Each of the 36 slots in a motor's stator needs a barrier between its 460 V copper wires and the iron, which makes 720,000 a year. Measured from the stator's axis, the slot begins at 48.4 mm, 4.45 mm wide, behind tooth lips that leave a 2.6 mm mouth; its sides open at 10° to each other, it ends in a 3.36 mm radius centred at 61.5 mm, and a separate wedge closes the mouth. The core is 85 mm long, the end turns start 4 mm beyond each end, 54 wires of 0.9 mm have to fit inside, and the whole is varnished and baked.

Insulation competes with copper for room here. Polyester film 0.25 mm thick takes about 36 × 0.25 = 9 mm² of a 91 mm² slot; doubling it would take a fifth of the slot. The peak voltage puts 460 × √2 / 0.25 = 2,600 V/mm across it, while such film withstands tens of kilovolts per millimetre.

The film is cut to length and folded hot over a form into a deep U that follows the slot's sides and round bottom. One section runs the whole length. The U is open toward the mouth, and its two edges stop at 48.4 mm, behind the lips. Each lip overhangs by (4.45 − 2.6) / 2 = 0.9 mm, so the film cannot slip into the bore.

At 91 mm long, the liner stands 3 mm out of the core at each end. The wires therefore bend over film and not over the core's edge, and 1 mm remains before the end turns.

The part in OpenSCAD (millimetres):

```openscad
// Slot liner.

$fn = 96;

CORE_FRONT = -77;
CORE_LONG = 85;
CORE_REAR = CORE_FRONT - CORE_LONG;
SLOTS = 36;
TOOTH = 4;
SLOT_FROM = 48.4;
SLOT_CENTRE = 61.5;
LINER = 0.25;
CUFF = 3;
eps = 0.01;

function polar(r, angle) = [r * cos(angle), r * sin(angle)];

HALF_PITCH = 180 / SLOTS;

function slot_radius(inset, centre = SLOT_CENTRE) =
    centre * sin(HALF_PITCH) - TOOTH / 2 - inset;

function slot_half(x, inset) =
    x * tan(HALF_PITCH) - (TOOTH / 2 + inset) / cos(HALF_PITCH);

// The room along x between two parallel-sided teeth: cut square at start, and round about centre.
module slot_section(start, inset = 0, centre = SLOT_CENTRE) {
    r = slot_radius(inset, centre);
    sweep = 90 + HALF_PITCH;
    steps = ceil($fn * sweep / 180);
    polygon(concat(
        [[start, slot_half(start, inset)], [start, -slot_half(start, inset)]],
        [for (i = [0 : steps]) [centre, 0] + polar(r, sweep * (2 * i / steps - 1))]
    ));
}

start = SLOT_FROM;
inset = 0;
thick = LINER;
centre = SLOT_CENTRE;

translate([0, 0, CORE_REAR - CUFF])
    linear_extrude(height = CORE_LONG + 2 * CUFF)
        difference() {
            slot_section(start, inset, centre);
            slot_section(start - eps, inset + thick, centre);
        }
```
